In a miniature linear slide, a plastic slider runs along a steel rod, and something must end its travel at each end wall. The controller also finds its zero by driving the slider gently against this stop.

What it must do:
- sit round a 2.5 mm rod, against a flat plastic boss 5 mm across;
- drop sideways into a slot 0.35 mm wide with a round bottom of 4.45 mm diameter, before the rod is pushed through;
- give the slider a flat face; the slider's bore has a 2.7 mm mouth;
- take a 20 N push along the rod without marking the plastic;
- leave the ground rod unscratched.

Two go in each slide, so 400,000 a year. Indoor use, lightly greased.

This is a flat ring, so it is pierced and blanked from strip in one two-station die. Nickel silver doesn't rust indoors and gives a hard, repeatable face for homing.

It is 0.3 mm thick, which leaves 0.05 mm in the slot. The outside is 4.4 mm, again 0.05 mm under the slot's round bottom, so the slot holds the ring nearly on the rod's axis while the rod goes in. The 2.6 mm bore clears the rod by 0.1 mm and takes up what error is left; a press fit here would have to be pushed along the whole rod.

The slider bears on most of the ring between 2.7 and 4.4 mm diameter, at least 8 mm². A 20 N push makes 20/8 = 2.5 MPa, which the plastic carries easily. Tumbling removes the blanking burr, which would otherwise score the rod.

The model, in build123d:

```python
"""Rod collar."""

from build123d import *

ROD_D = 2.5
COLLAR_D, COLLAR_T = 4.4, 0.3
COLLAR_PLAY = 0.1  # the collars slip over the rod
outer = COLLAR_D
bore = ROD_D + COLLAR_PLAY
length = COLLAR_T
start = 0

with BuildPart() as part:
    with BuildSketch(Plane.XY.offset(start)):
        Circle(outer / 2)
        Circle(bore / 2, mode=Mode.SUBTRACT)
    extrude(amount=length)

result = part.part
```
